Three places on a pallet stacker need a retaining disc under an M10 screw, and one disc should serve them all: seven a truck, 2,100 a year. Four sit on the ends of 30 mm guide rods, which slide in 36 mm bushes set in steel blocks; there the disc is the end stop and takes up to 3 kN with shock. Two sit on the ends of a 25 mm axle, clamp a bearing's inner ring and must keep a pulley with a 47 mm bore, chamfered by 1 mm at its ends, from walking off the bearing. The last holds a 20 mm spigot in a 21 mm hole. Beside the rods there is room for a radius of 31 mm. The screw heads are 16 to 17.5 mm across.

The pulley sets the diameter. To overlap a 47 mm bore the disc must be clearly larger, and 52 gives 2.5 mm all round. The bore's chamfer leaves 1.5 of that to bear, and the screw's play in the hole can take another 0.5 on one side; the last 1 mm still keeps the pulley on. That also covers the 36 mm bush and bears on the block's steel, and its radius of 26 stays inside the 31 allowed.

Thickness comes from the end stop. The block pushes the disc away from the rod, at a radius of about 21, and only the screw's head holds it, out to 8.75. So 3,000 × 12.25 / (2π × 8.75 × 6² / 6) = 111 MPa at 6 mm, under a third of the yield strength of S355.

The hole is 11, the normal clearance for M10. Flat and round with one hole, it is simply laser cut from plate. Tumbling takes off the burr, which would otherwise hold the disc off the bearing ring, and zinc plating protects it.

The part in CadQuery (millimetres):

```python
"""End washer."""

import cadquery as cq

CLEAR = {3: 3.4, 4: 4.5, 5: 5.5, 6: 6.6, 8: 9, 10: 11, 16: 17.5}

result = cq.Workplane("XY").circle(52 / 2).circle(CLEAR[10] / 2).extrude(6)
```
